- Stiffens the 3 mm steel side wall of a robot's hull where a swinging wheel pair is mounted. It lies flat against the inside of the wall.
- Datum: the pivot's axis.
- The pivot housing passes through with a 109.6 mm body. Its 146 mm flange, outside the wall, has six M8 screws on a 128 mm circle, the first level with the axis.
- A stop post stands outside, 120 mm straight above the axis, held by an M12 screw from inside.
- A cross strut meets the inner face with two M6 screws, 83 mm above the axis and 12 mm to either side.
- The hull's floor is 77 mm below the axis.
- Worst load: 3.1 kN upward, 195 mm outside the wall.
- 80 a year.

The load tilts the housing's flange with 3.1 × 0.195 = 0.6 kN m. Shared over six screws about the flange's upper edge, that pulls about 1.8 kN at the worst one. In the 3 mm wall an M8 thread would have little more than two turns, so the plate carries the threads: 8 mm gives six.

It is laser-cut from S235, which welds to the wall, and then tapped. The outline is a ring of 74 mm radius round a 110 mm hole, which clears the floor by 3 mm. A 64 mm wide tongue runs up from it to the stop post. One plate thus takes pivot, strut and stop, and their forces meet in it before they reach the thin wall. The M12 screw gets a 13 mm clearance hole, because its thread is in the post. The strut's two M6 threads go right through the tongue.

CAD program (build123d, mm):

```python
"""Pivot doubler."""

from collections import namedtuple
from math import cos, radians, sin, tan
from build123d import *

UP, DOWN = (0, 0, 1), (0, 0, -1)
PITCH = {2.5: 0.45, 3: 0.5, 4: 0.7, 5: 0.8, 6: 1, 8: 1.25, 10: 1.5, 12: 1.75, 16: 2}
TAP_DRILL = {2.5: 2.05, 3: 2.5, 4: 3.3, 5: 4.2, 6: 5, 8: 6.8, 10: 8.5, 12: 10.2, 16: 14}
Drilling = namedtuple("Drilling", "at along d depth through thread thread_depth sink counterbore reamed")


def tapped(m, points, depth, along=DOWN, through=False):
    run_out = 0 if through else 3 * PITCH[m]
    return [Drilling(Vector(p), Vector(along), TAP_DRILL[m], depth + run_out, through, m, depth, 0, None, False) for p in points]


def polar(r, angle, z=0):
    return (r * cos(radians(angle)), r * sin(radians(angle)), z)


def circle_of(r, count, z=0, start=0):
    return [polar(r, start + 360 * k / count, z) for k in range(count)]


def level(points, z):
    return [(p[0], p[1], z) for p in points]


TYRE_R = 235
STOP_RISE = 120
PIVOT_R = 55
PIVOT_FLANGE_R = 73
DOUBLER_T = 8
PIVOT_SCREWS = circle_of(64, 6)
STRUT_Z = 302
STRUT_SCREWS = [(-12, 16), (12, 16)]
DOUBLER_THREADS = (tapped(8, level(PIVOT_SCREWS, DOUBLER_T), DOUBLER_T, through=True)
                   + tapped(6, [(x, STRUT_Z + z - TYRE_R, DOUBLER_T) for x, z in STRUT_SCREWS], DOUBLER_T, through=True))


def outline(points):
    """The face inside a list of corners."""
    ends = []
    for k, p in enumerate(points):
        here, size = Vector(p[:2]), p[2] if len(p) > 2 else 0
        back, on = ((Vector(q[:2]) - here).normalized() for q in (points[k - 1], points[(k + 1) % len(points)]))
        half = radians(back.get_angle(on)) / 2
        leg = size / tan(half) if size > 0 else -size
        crown = here + (back + on).normalized() * (size / sin(half) - size) if size > 0 else None
        ends.append((here + back * leg, crown, here + on * leg))
    edges = []
    for (start, crown, end), following in zip(ends, ends[1:] + ends[:1]):
        if start != end:
            edges.append(Edge.make_line(start, end) if crown is None else Edge.make_three_point_arc(start, crown, end))
        edges.append(Edge.make_line(end, following[0]))
    face = Face(Wire(edges))
    return face if face.normal_at().Z > 0 else -face


def cut_holes(holes):
    tools = []
    for h in holes:
        r = h.d / 2
        if h.thread:
            mouth = [(h.thread / 2, 0), (h.thread / 2, h.thread_depth)] + ([] if h.through else [(r, h.thread_depth), (r, h.depth)])
        elif h.counterbore:
            mouth = [(h.counterbore[0] / 2, 0), (h.counterbore[0] / 2, h.counterbore[1]), (r, h.counterbore[1]), (r, h.depth)]
        else:
            mouth = [(h.sink / 2, 0), (r, h.sink / 2 - r), (r, h.depth)] if h.sink else [(r, 0), (r, h.depth)]
        section = outline([(0, 0), *mouth, (0, h.depth + (0 if h.through else 0.3 * h.d))])
        tools.append(Plane(h.at, z_dir=h.along) * Solid.revolve(Plane.XZ * section, 360, Axis.Z))
    add(tools, mode=Mode.SUBTRACT)


def pivot_doubler_blank():
    with BuildSketch() as blank:
        Circle(PIVOT_FLANGE_R + 1)
        with Locations((0, STOP_RISE / 2)):
            SlotCenterToCenter(STOP_RISE, 64, rotation=90)
        Circle(PIVOT_R, mode=Mode.SUBTRACT)
        with Locations((0, STOP_RISE)):
            Circle(6.5, mode=Mode.SUBTRACT)
    return blank.sketch.face()


face = pivot_doubler_blank()
t = DOUBLER_T
holes = DOUBLER_THREADS

with BuildPart() as piece:
    extrude(face, t, dir=UP)
    if holes:
        cut_holes(holes)

result = piece.part
```
